- Joins a robot arm's first shoulder drive to the two cheeks that hold the second. 120 a year.
- Datum: the shoulder centre; x outward along the first drive's axis, y to the rear, z up.
- First drive: output face at x = −75, 50 mm flange standing 4 mm proud, six M4 threads on a 38 mm circle, two 4 mm pins. A fixed screw head, 7 mm wide and 4 mm high, stands beside it at radius 31, on the −y side at mid-travel, and must limit travel to about 280°: 1.3 kN.
- Front cheek, against x = −67: M4 threads at y/z −30.5/±30 and −17/±40; 3 mm dowels at −30.5/±43.
- Rear cheek: 58 mm wide, inner face y = 32, M4 screws at x = −71.5, z = ±14 and ±22.5.
- The arm strikes two 16 x 12 x 5 mm rubber buffers at y 9.5, z ±45 with 0.9 kN.
- A cable passes behind and needs a hold.
- Bending: 43 N m.

Nearly every feature is a face, a seat or a hole seen from two opposite sides, so this is a plate milled from 6061-T6.

It is 11.5 mm thick. A recess 3.5 mm deep centres the drive's flange and leaves 0.5 mm to the drive's nose. The remaining 8 mm take the six M4 heads, sunk 4.5 mm. One reamed hole fits a drive pin and sets the angle; the other pin has a free hole, so the two cannot fight the seat.

The stop is an arc groove, 8 mm wide and 4 mm deep, in the drive's side. The screw head runs 3.5 mm deep in it and bears at 1300 / (7 x 3.5) = 53 MPa.

Buffer pockets 2.5 mm deep hold the rubber against sideways push and leave half of it proud. In a hard fall the arm meets the metal behind.

The rear edge is notched to y = 32 as the second cheek's seat. From its middle a 6 mm tongue runs out to y = 64, and the cable is tied to it.

The model, in CadQuery:

```python
"""Yoke base."""

import math
import cadquery as cq

PITCH = {2.5: 0.45, 3: 0.5, 4: 0.7, 5: 0.8, 8: 1.25}  # ISO 261, coarse
CLEAR = {2.5: 2.9, 3: 3.4, 4: 4.5, 5: 5.5, 8: 9}  # ISO 273, medium
COUNTERBORE = {3: 6.5, 4: 8}
LEAD_IN = 0.4  # chamfer on seats and spigots
SEAT_PLAY = 0.05  # bought actuators come at their nominal size, h8, so their seats are bored this much over
DOWEL, DOWEL_PROUD = (3, 8), 3  # ISO 2338, m6
PIN_PLAY = 0.03  # reamed over a pin that locates
CHIP_ROOM = 0.6  # a blind hole is drilled this much deeper than its pin needs


def polar(radius, angle, centre=(0, 0)):
    return centre[0] + radius * math.cos(math.radians(angle)), centre[1] + radius * math.sin(math.radians(angle))


def every(step, start=0):
    return [start + step * k for k in range(360 // step)]


RANGES = ((-80, 200), (-10, 190), (-90, 90), (-25, 115), (-90, 90), (-90, 90), (-90, 90))
OVERTRAVEL = 2  # from the controller's limit to the mechanical stop

# Large actuator
FLANGE_D = 50
OUTPUT = (4, 38, every(60, 90))  # thread, circle, angles
FRONT_CIRCLE = 62
PIN_D = 4
PIN_DEPTH = 4
STOP_GROOVE_DEPTH = 4  # J1 stops on the head of a class 12.9 screw, which stands 3.5 deep in a groove: 1.3 kN at peak torque

YOKE_X, YOKE_PILOT = (-78.5, -67), 3.5
YOKE_THICK = YOKE_X[1] - YOKE_X[0]
YOKE_BACK, YOKE_HIGH, YOKE_CORNER = 40, 110, 8
CHEEK_Y = (-37.5, -29.5)
REAR_CHEEK_Y = (32, 38)
REAR_CHEEK_ROOT = 58
YOKE_TONGUE = (6, 64)
CHEEK_SPOTS = [(-30.5, -30), (-30.5, 30), (-17, -40), (-17, 40)]
CHEEK_DOWELS = [(CHEEK_SPOTS[0][0], z) for z in (-43, 43)]
BUFFER = (16, 12)
BUFFER_CORNER = 3.3
BUFFER_SUNK = 2.5
BUFFER_ROOM = 0.2
BUFFER_SPOTS = [(9.5, z) for z in (-45, 45)]
REAR_CHEEK_THREADS = [(z, 0) for z in (-22.5, -14, 14, 22.5)]


def swing(axis):
    return RANGES[axis][1] - RANGES[axis][0] + OVERTRAVEL


def facing_actuator(level):
    """A workplane that looks along -x, at the actuator."""
    return cq.Workplane(cq.Plane(origin=(level, 0, 0), xDir=(0, 1, 0), normal=(-1, 0, 0)))


actuator_side = facing_actuator(YOKE_X[0])
seat_floor = facing_actuator(YOKE_X[0] + YOKE_PILOT)
cheek_side = cq.Workplane("YZ", origin=(YOKE_X[1], 0, 0))
rear_edge = cq.Workplane("ZX", origin=(YOKE_X[1] - 4.5, REAR_CHEEK_Y[0], 0))

# Plate with its tongue
z, notch = YOKE_HIGH / 2, REAR_CHEEK_ROOT / 2 + 4
edge = [(CHEEK_Y[0], z), (YOKE_BACK, z), (YOKE_BACK, notch), (REAR_CHEEK_Y[0], notch),
        (REAR_CHEEK_Y[0], YOKE_TONGUE[0] / 2), (YOKE_TONGUE[1], YOKE_TONGUE[0] / 2)]
base = (
    cq.Workplane("YZ", origin=(YOKE_X[0], 0, 0))
    .polyline(edge + [(u, -v) for u, v in edge[::-1]])
    .close()
    .extrude(YOKE_THICK)
)
base = base.edges("|X").filter(
    lambda e: REAR_CHEEK_Y[0] - 1 < e.Center().y < YOKE_BACK + 1 and abs(e.Center().z) < notch + 1
).fillet(3.5)
base = base.edges("|X").filter(
    lambda e: e.Center().y > YOKE_BACK - 1 and abs(e.Center().z) > z - 1
).fillet(YOKE_CORNER)
base = base.edges("|X and >Y").fillet(2)

# Seat of the actuator's output flange
base = base.copyWorkplane(actuator_side).circle((FLANGE_D + SEAT_PLAY) / 2).cutBlind(-YOKE_PILOT)
base = base.faces("<X").edges("%CIRCLE").edges(cq.selectors.RadiusNthSelector(-1)).chamfer(LEAD_IN)

# Stop groove
radius, width = FRONT_CIRCLE / 2, COUNTERBORE[4]
inner, outer = radius - width / 2, radius + width / 2
start, end = 180 - swing(0) / 2, 180 + swing(0) / 2
base = (
    base.copyWorkplane(actuator_side)
    .moveTo(*polar(inner, start))
    .threePointArc(polar(inner, 180), polar(inner, end))
    .threePointArc(polar(width / 2, end + 90, polar(radius, end)), polar(outer, end))
    .threePointArc(polar(outer, 180), polar(outer, start))
    .threePointArc(polar(width / 2, start - 90, polar(radius, start)), polar(inner, start))
    .close()
    .cutBlind(-STOP_GROOVE_DEPTH)
)

# Buffer pockets
buffers = (
    cheek_side.pushPoints(BUFFER_SPOTS)
    .rect(*(size + 2 * BUFFER_ROOM for size in BUFFER))
    .extrude(-BUFFER_SUNK)
    .edges("|X")
    .fillet(BUFFER_CORNER + BUFFER_ROOM)
)
base = base.cut(buffers)

# Output pins: one clocks the joint, the other is free
thread, circle, angles = OUTPUT
clocking, free = polar(circle / 2, 180), polar(circle / 2, 0)
base = (
    base.copyWorkplane(seat_floor)
    .pushPoints([clocking])
    .hole(PIN_D + PIN_PLAY, PIN_DEPTH)
    .pushPoints([clocking])
    .hole(PIN_D + PIN_PLAY - 0.2, PIN_DEPTH + CHIP_ROOM)
    .pushPoints([free])
    .hole(CLEAR[PIN_D], PIN_DEPTH + CHIP_ROOM)
)

# Output screws and cheek screws
base = (
    base.copyWorkplane(cheek_side)
    .pushPoints([polar(circle / 2, a) for a in angles])
    .cboreHole(CLEAR[thread], COUNTERBORE[thread], 4.5)
)
base = (
    base.copyWorkplane(actuator_side)
    .pushPoints(CHEEK_SPOTS)
    .cboreHole(CLEAR[4], COUNTERBORE[4], 6.5)
)

# Cheek dowels
base = (
    base.copyWorkplane(cheek_side)
    .pushPoints(CHEEK_DOWELS)
    .hole(DOWEL[0] + PIN_PLAY, DOWEL_PROUD + 0.2)
    .pushPoints(CHEEK_DOWELS)
    .hole(DOWEL[0] + PIN_PLAY - 0.2, DOWEL_PROUD + 0.2 + CHIP_ROOM)
)

# Rear cheek threads
base = (
    base.copyWorkplane(rear_edge)
    .pushPoints(REAR_CHEEK_THREADS)
    .hole(4, 7.5)
    .pushPoints(REAR_CHEEK_THREADS)
    .hole(4 - PITCH[4], 7.5 + 2 * PITCH[4])
)

result = base
```
